A robot's joint motor has a round circuit board at its rear end. We need the lid that closes the housing behind it.

Datum: the board's rear face, on the motor axis; distances run rearward.

- Housing: aluminium, bore 86.60 mm, outside 89.4 mm, ending at 5.6 mm. Two 5 mm slots through its wall, open to the rear, lie opposite each other.
- The board, 86.4 mm across, rests on a step and must be held there by its rim, outside 84 mm diameter.
- Two sockets, each 12 × 6 mm with corners rounded to 1.5 mm, and 7.4 mm high, stand side by side, 6.2 mm either way from a line 31 mm off the axis. Flush plugs enter from behind.
- A snap-in bush for a 12 mm hole in 1.5 mm sheet guides a 10 mm tube on the axis.
- A 34 mm disc on that tube turns between 1.3 and 2.5 mm; its 13 mm collar ends at 5.1 mm.
- Plugs are pulled with up to 50 N.
- Removable for repair. Room: 91 mm across, 9 mm rearward.
- 900 a year.

The lid must hold the board, centre the tube and still come off, in a housing wall only 1.4 mm thick. There is no room for screws there, so I press it in.

It is a shallow cup turned from 6061 bar, which expands like the housing. The skirt is 86.67 mm across, 0.07 mm over the bore, and about 1.1 mm thick. Shared between two thin rings, that gives about 0.8 MPa over 1,300 mm²; with friction of 0.12 it holds some 125 N on the axis. The plugs pull 31 mm off the axis and tip the lid about its far edge, 43 mm beyond it, so there it holds 125 × 43 / 74 = 73 N against the 50 N pull. That takes at least 0.05 mm of interference: the tolerances of bore and skirt together may cost no more than 0.02 mm.

The skirt's end lands on the board's rim. The 89.4 mm flange stays 0.3 mm off the housing, so the board is certain to be clamped. A puller reaches under that flange through the two slots.

The floor is 1.5 mm, as the bush requires, with a 12 mm hole. One milled window, 25.4 × 7 mm, clears both sockets by 0.5 mm, and by 0.4 mm at their rounded corners, and sets the lid's angle. The outside is flush with the sockets.

The part in FreeCAD (millimetres):

```python
"""Large rear cover. The origin lies on the motor axis, 66.6 mm in front of the board's rear face; rearward is -z, and the sockets lie toward +y."""

import FreeCAD as App
import Part
from FreeCAD import Vector

LIP, BOARD = 5.5, 1.6  # the depth at which the output bearing begins; the driver board's thickness
body, length = 89.4, 74  # outside
width = 10  # crossed roller bearing
gears, bulkhead = 20, 2
stack, winding = 15, 5
tube, board, cap, socket_r = 10, 86.4, 1.5, 31

race_end = LIP + width
gears_end = race_end + gears
floor = gears_end + bulkhead
stack_start = floor + 1 + winding
stack_end = stack_start + stack
board_face = stack_end + winding + 1.5
TIGHT = 0.07
SOCKET = (12, 6)
SOCKET_X = 6.2


def turned(points):
    """A turned piece, from its section (diameter, height)."""
    section = [Vector(d / 2, 0, z) for d, z in points]
    face = Part.Face(Part.makePolygon(section + section[:1]))
    return face.revolve(Vector(0, 0, 0), Vector(0, 0, 1), 360)


wall, spigot, rim = length - cap, board + 0.2 + TIGHT, board_face + BOARD
cover = turned([(board - 2, -rim), (board - 0.4, -rim), (spigot, -rim - 0.3), (spigot, -wall), (body, -wall), (body, 0.6 - length), (body - 1.2, -length),
                (tube + 2, -length), (tube + 2, -wall), (board - 2, -wall)])

slot_x, slot_y = 2 * SOCKET_X + SOCKET[0] + 1, SOCKET[1] + 1
slot = Part.makeBox(slot_x, slot_y, cap, Vector(-slot_x / 2, socket_r - slot_y / 2, -length))
slot = slot.makeFillet(2.2, [e for e in slot.Edges if e.BoundBox.ZLength > cap / 2])

result = cover.cut(slot).removeSplitter()
Part.show(result)
```
